Under each side rotor of a crop drone a vertical stem carries two spray nozzles. This part holds them on the stem. Four are fitted to an aircraft, 800 a year.

Datum: the lower end of the stem, on its axis.

- Stem: aluminium tube, 18 mm outside, to be bonded in.
- Nozzles: 115 mm to each side, pointing down, M12 × 1.75. Each is screwed in from below by up to 17 mm, turned to aim its fan, and locked by a nut against a flat face 36 mm below the datum.
- An 8 mm hose enters the top of each nozzle, so the thread must be open above.
- A hose tee sits beside the stem, 17 mm from its axis.
- Load: a knock of 50 N up or down at one nozzle, and constant vibration.
- Always wet with crop chemicals.

Glass-filled PA6 gives a stiff, light moulding that does not corrode. Thick sections would sink and warp, so each arm is a channel open at the bottom, about 16 mm wide, 14 mm high at the socket, with 2.5 mm walls.

A 50 N knock at the nozzle, 102 mm from the socket, gives 5.1 N·m. The channel's second moment is about 1800 mm⁴, which makes roughly 24 MPa at its lower edge, modest for this material even when damp.

The stem enters a socket 32 mm deep, machined to 18.1 mm for a thin glue line. The socket's wall is about 2.5 mm and stays clear of the hose tee. The nozzle bosses are 20 mm across and 18 mm high, so the whole thread is used. They are threaded after moulding.

Blends of 1.3 mm where the arms meet socket and bosses ease the stress that vibration concentrates there.

The part in build123d (millimetres):

```python
"""Nozzle yoke."""

import functools
from build123d import *

STEM_D = 18
STEM_SEAT_D = 18.1
STEM_SOCKET_D = 23
YOKE_SPAN = 115
YOKE_W = 17
YOKE_H = 14
YOKE_FALL = 17
YOKE_SOCKET = 35
YOKE_SEAT = 3
YOKE_BOSS_D, YOKE_WALL, NOZZLE_THREAD = 20, 2.5, 12
YOKE_BLEND = 1.3  # half a wall, in the inside corners
YOKE_LOW, YOKE_BOSS_TOP = -YOKE_H - YOKE_FALL - 2, 2 - YOKE_FALL
UP = (Align.CENTER, Align.CENTER, Align.MIN)
DOWN = (Align.CENTER, Align.CENTER, Align.MAX)
SIDES = (1, -1)


def outline(points, plane=Plane.XY):
    """A closed outline; a third number rounds that corner."""
    area = sum(a[0] * b[1] - a[1] * b[0] for a, b in zip(points, [*points[1:], points[0]]))
    with BuildSketch(plane) as sketch:
        Polygon(*[p[:2] for p in (points if area > 0 else points[::-1])], align=None)
        for x, y, radius in (p for p in points if len(p) > 2 and p[2]):
            fillet(sketch.vertices().sort_by_distance((x, y, 0))[0], radius)
    return sketch.sketch


def holes(points, d, top, depth, plane=Plane.XY):
    """Holes from the height top, down the plane's normal."""
    with Locations(*[plane.location * Pos(*p, top) for p in points]):
        Cylinder(d / 2, depth, align=DOWN, mode=Mode.SUBTRACT)


def creases(body):
    """The edges at which faces meet at an angle."""
    sides = {}
    for face in body.faces():
        for edge in face.edges():
            sides.setdefault(edge, []).append(face)
    return [edge for edge, faces in sides.items() if len(faces) == 2 and edge.length > 0.01 and faces[0].normal_at(edge @ 0.5).get_angle(faces[1].normal_at(edge @ 0.5)) > 5]


def yoke_underside():
    """All that lies under the yoke, whose lower edge is the mould's parting."""
    half = [(STEM_SOCKET_D / 2 + 1, -YOKE_H - 2), (YOKE_SPAN - YOKE_BOSS_D / 2 - 1, YOKE_LOW), (2 * YOKE_SPAN, YOKE_LOW), (2 * YOKE_SPAN, -YOKE_SPAN)]
    with BuildPart() as under:
        extrude(outline([*half, *((-x, z) for x, z in half[::-1])], Plane.XZ), YOKE_SPAN, both=True)
    return under.part


def yoke_beam(side, start, end, inset):
    rows, edge = [], max(3 - inset, 0)
    for x in (start, end):
        top, half = -YOKE_FALL * x / YOKE_SPAN - inset, YOKE_W / 2 - 0.6 - inset
        rows.append(outline([(-half - 0.8, top - 2 * YOKE_H), (half + 0.8, top - 2 * YOKE_H), (half, top, edge), (-half, top, edge)], Plane.YZ.offset(side * x)))
    with BuildPart() as beam:
        loft(rows)
    return beam.part


def yoke_channel():
    """The hollow under one arm, from the socket to the nozzle's boss, with every edge rounded."""
    r, boss = STEM_SOCKET_D / 2 + YOKE_BLEND, YOKE_BOSS_D / 2 + YOKE_BLEND
    with BuildPart() as channel:
        add(yoke_beam(1, 0, YOKE_SPAN, YOKE_WALL + YOKE_BLEND))
        split(bisect_by=Plane.XY.offset(YOKE_LOW))
        with Locations((0, 0, YOKE_LOW)):
            Cone(r - 0.6, r + 1.6, 2 * YOKE_SOCKET, rotation=(0, 0, 90), align=UP, mode=Mode.SUBTRACT)
            with Locations((YOKE_SPAN, 0)):
                Cone(boss - 1.2, boss - 0.2, YOKE_SOCKET, align=UP, mode=Mode.SUBTRACT)
        offset(amount=YOKE_BLEND, kind=Kind.ARC)
    return channel.part


@functools.cache
def make_nozzle_yoke(cut=True):
    """The ridge of its two arms is the origin; the brief's datum, the stem's lower end, is at z = 3."""
    r, low, boss_top, ends = STEM_SOCKET_D / 2, YOKE_LOW, YOKE_BOSS_TOP, [(s * YOKE_SPAN, 0) for s in SIDES]
    boss, roof = YOKE_BOSS_D / 2, YOKE_SEAT - YOKE_WALL - 0.5
    with BuildPart() as yoke:
        for s in SIDES:
            add(yoke_beam(s, 0, YOKE_SPAN, 0))
        with Locations((0, 0, low)):
            Cone(r + 0.8, r - 0.3, YOKE_SOCKET - low, rotation=(0, 0, 90), align=UP)
            with PolarLocations(YOKE_SPAN, 2):
                Cone(boss, boss - 0.8, 2 * (boss_top - low), align=UP)
        add(yoke_underside(), mode=Mode.SUBTRACT)
        under_ridge = lambda p: -YOKE_FALL * abs(p.X) / YOKE_SPAN - p.Z
        fillet([edge for edge in creases(yoke.part) if -1 < under_ridge(edge @ 0.5) < YOKE_H - 2], YOKE_BLEND)  # where the arms meet socket and bosses
        holes(ends, YOKE_BOSS_D + 4 * YOKE_BLEND, YOKE_SOCKET, YOKE_SOCKET - boss_top)
        revolve(outline([(0, low), (r - 2, low), (r - 2.8, roof, YOKE_BLEND), (0, roof)], Plane.XZ), Axis.Z, mode=Mode.SUBTRACT)
        with PolarLocations(0, 2):
            add(yoke_channel(), mode=Mode.SUBTRACT)
        if cut:
            holes([(0, 0)], STEM_SEAT_D, YOKE_SOCKET, YOKE_SOCKET - YOKE_SEAT)
            holes(ends, NOZZLE_THREAD, boss_top, boss_top - low)
        else:
            with Locations((0, 0, YOKE_SEAT)):
                Cone(STEM_D / 2 - 0.6, STEM_D / 2 - 0.1, YOKE_SOCKET - YOKE_SEAT, align=UP, mode=Mode.SUBTRACT)
            with Locations(*[(*p, low) for p in ends]):
                Cone(4.85, 5.05, boss_top - low, align=UP, mode=Mode.SUBTRACT)
    return yoke.part


result = make_nozzle_yoke()
```
